We need the spinning shaft for a small hollow joint drive. It links the motor's rotor to the wave generator of a strain wave gear and carries what turns behind them.

Measured backward from the gear's rear face:
- wave generator hub: bore 15, from 8 mm ahead to 2.5 mm behind; no key
- motor rotor: bore 26, from 5 to 17 mm
- ball bearing 15 x 24 x 5, from 19 to 24 mm
- brake disc: bore 14.5, from 25.5 to 34.5 mm
- encoder ring: bore 14, from 34.5 mm

A fixed-length tube, 11 mm outside, runs through the whole shaft and turns at a hundredth of its speed. They must not touch. The motor gives 0.25 N m at up to 5,000 rpm, and the brake holds 0.6 N m. The drive is greased and closed. Everything behind the gear has to go on from the rear. We use 120 a year.

Everything behind the gear has to slide on from the rear, so the diameters fall that way: 26 for the rotor, 17.4 as the bearing's shoulder, 15 for the bearing, 14.5 for the brake disc, 14 for the encoder ring. A 29 mm collar stops the rotor at the front.

The wave generator is pressed on over 9.5 mm with 0.03 mm of interference, since it has no key. The bearing gets 0.01 mm. Those two seats are ground. Rotor, disc and ring are bonded, with 0.03 mm for the adhesive.

The 12 mm bore leaves about 0.5 mm round the tube, but only 1.2 mm of wall under the brake disc. The brake's 0.6 N m stresses that wall to about 2 MPa, so strength is no issue. I choose tempered 42CrMo4 because it grinds well and expands like the bearing and hub pressed onto it. It is turned from bar in two chuckings.

The part in build123d (millimetres):

```python
"""Rotor shaft 14. Pressed into the wave generator; carries rotor, bearing, brake disc and incremental ring on falling steps. stock: on the two ground seats.
The gear's rear face lies at z = -26, and backward is toward -z."""

import math
from collections import namedtuple
from build123d import *

Rear = namedtuple("Rear", "name journal bearing_d bearing_w shaft_bore tube tube_bore posts brake_d brake_h post_h ring_d ring_t fast_d board_d plug_r plate_h cable lead_pitch lead_hole leads bush anvil")
SMALL = Rear("S", 15, 24, 5, 12, 11, 9, 42, 54, 9, 12, 22, 2.5, 30, 56, 22, 5.5, 4, 8.2, 1.15, 2.8, 4.8, 22)
Drive = namedtuple("Drive", "size ratio d pcd screw screw_len pilot ring flange out_d out_pcd out_screw out_len disc pin motor_d stack motor_len gap_d rotor_bore rim rear")
D14 = Drive(14, 100, 64, 56, 3, 30, 48, 6, 19, 40, 30, 3, 12, 7, 2.5, 50, 8, 16, 35, 26, 1.6, SMALL)
RUN_GAP = 1
PRESS = 0.03
BEARING_FIT = 0.01
BOND = 0.03
LEAD_IN = 0.5
BOARD_T = 1.6
CABLE_PLATE_T = 2.5
BRAKE_FLANGE = 2
ENCODER_T = 2


def outline(points):
    """A flat face through corners (u, v) or (u, v, radius); a negative radius is a chamfer."""
    corners = []
    for before, p, after in zip([points[-1], *points], points, [*points[1:], points[0]]):
        at = Vector(p[:2])
        corners += [at - (Vector(q[:2]) - at).normalized() * p[2] for q in (before, after)] if len(p) > 2 and p[2] < 0 else [at]
    return rounded(Face(Wire.make_polygon(corners)), [p for p in points if len(p) > 2 and p[2] > 0])


def rounded(face, corners):
    """The face with the corner nearest each (u, v, radius) rounded."""
    face = face.face()
    for u, v, radius in corners:
        face = face.fillet_2d(radius, [min(face.vertices(), key=lambda corner: math.hypot(corner.X - u, corner.Y - v))])
    return face if face.normal_at().Z > 0 else -face


def spin(points):
    """Adds to the piece what an outline (radius, height) sweeps round z."""
    revolve(Plane.XZ * outline(points), Axis.Z)


Levels = namedtuple("Levels", "seat back race stack floor end board plate top")


def levels(d):
    """Heights in a drive: the link's seat, the gear's back, the output race's back, the stator stack's front, the sleeve's floor and end, the board, the cable plate and its top."""
    seat = -RUN_GAP - d.ring
    back = seat - d.flange
    floor = back - 4 - d.motor_len
    end = floor - d.rear.bearing_w
    board = end - BRAKE_FLANGE - d.rear.post_h
    plate = board - BOARD_T - d.rear.plate_h
    return Levels(seat, back, seat - 6, back - 3 - (d.motor_len - d.stack) / 2, floor, end, board, plate, plate - CABLE_PLATE_T)


d = D14
stock = 0

z, r = levels(d), d.rear
journal, seat, bore, tail = r.journal / 2, (d.rotor_bore - BOND) / 2, r.shaft_bore / 2, z.end - r.brake_h - 0.5
cam, bearing, brake = journal + PRESS / 2 + stock, journal + BEARING_FIT / 2 + stock, journal - 0.25 - BOND / 2
with BuildPart() as shaft:
    spin([(bore, z.back + 7), (cam, z.back + 7, -LEAD_IN - stock), (cam, z.back - 2.5), (seat + 1.5, z.back - 2.5), (seat + 1.5, z.stack + 2), (seat, z.stack + 2), (seat, z.stack - d.stack - 2, -LEAD_IN),
          (journal + 1.2, z.stack - d.stack - 2), (journal + 1.2, z.floor + 1), (bearing, z.floor + 1), (bearing, z.end - 0.5, -0.2 - stock), (brake, z.end - 0.5),
          (brake, tail, -0.2), (journal - 0.5 - BOND / 2, tail), (journal - 0.5 - BOND / 2, tail - ENCODER_T, -0.3), (bore, tail - ENCODER_T)])

result = shaft.part
```
